A pole-mounted switch carries its spring mechanism on the front of a gas-filled tank, under a bolted cover that shares the gas. This part is the frame on the tank's 4 mm stainless front wall that the cover seals against. Places are (x, height) in mm from the opening's centre.

- Cover flange: 484 × 372, corner radius 78, 3 thick.
- Twelve M8 bolts at (0, ±173), (±128, ±173), (±229, ±125) and (±232, 0). They reach 9.4 mm past the flange.
- A mechanism plate of 406 × 286 stands in front of the opening, on bosses 22 mm high inside it. The frame must stay outside the plate's outline.
- Seals: an O-ring of 4 mm cord against the gas. Outside the bolts, a rain gasket 4 mm wide along the flange's edge, 2.5 mm thick and pressed to 2.
- Vacuum during filling, then up to 0.9 bar. No leak through the bolt holes.
- The tank is 495 wide, with upright corners rounded to 15, so its front is flat only out to ±232.5. A band crosses it 189 above the centre.
- Outdoors, IP67. 1,000 a year.

Flange and frame must meet metal to metal all round, with the O-ring squeezed evenly, on a wall that warps in welding. The frame is therefore laser-cut from 304 plate and welded on. Its face, groove and rebate are milled afterwards, to a thickness of 12 mm.

The opening is 420 × 300 mm, which keeps the frame 7 mm outside the mechanism plate on each side. The O-ring's groove runs on a 444 × 324 mm line, inside all the bolts. At 3.1 mm deep it squeezes the 4 mm cord by 0.9 mm. A rebate 4 mm wide and 2 mm deep round the outer edge takes the rain gasket, so the gasket does not hold the metal faces apart.

At 0.9 bar the cover pulls 0.141 m² × 90 kPa = 12.7 kN, or 1.06 kN on each bolt. The bolts end 2.6 mm short of the wall. Their threads go right through the plate, so its inner edge is welded all round. Otherwise gas creeping behind it could escape through the holes. The outer edge is welded too, which keeps rain out from behind it. At the sides this edge lies 9.5 mm beyond the flat of the wall, and the tank's rounded corner falls back 3.4 mm behind it. The weld there must fill that gap.

CAD program (build123d, mm):

```python
"""Cover seat. Welded round both edges, so that no gas gets to its tapped holes."""

from build123d import *

CUT = Mode.SUBTRACT
SIDES = (-1, 1)


def corners(a, b):
    return [(i * a, j * b) for i in SIDES for j in SIDES]


GASKET_T = 2
GROOVE_W = 5.4
GROOVE_H = 3.1
COVER = (420, 300, 50)
COVER_FLANGE, COVER_SEAL, SEAT_T = (484, 372, 78), (444, 324, 62), 12
COVER_BOLTS = [(x, s * 173) for s in SIDES for x in (-128, 0, 128)] + corners(229, 125) + [(s * 232, 0) for s in SIDES]
REBATE_W = 4


def grown(size, by):
    return (size[0] + 2 * by, size[1] + 2 * by, size[2] + by)


def frame(outer, inner):
    """The face between two rounded rectangles."""
    with BuildSketch() as face:
        RectangleRounded(*outer)
        RectangleRounded(*inner, mode=CUT)
    return face.sketch


with BuildPart() as seat:
    extrude(frame(COVER_FLANGE, COVER), amount=SEAT_T)
    extrude(Pos(0, 0, SEAT_T) * frame(grown(COVER_SEAL, GROOVE_W / 2), grown(COVER_SEAL, -GROOVE_W / 2)), amount=-GROOVE_H, mode=CUT)
    extrude(Pos(0, 0, SEAT_T) * frame(COVER_FLANGE, grown(COVER_FLANGE, -REBATE_W)), amount=-GASKET_T, mode=CUT)
    with Locations(COVER_BOLTS):
        Hole(4)

result = seat.part
```
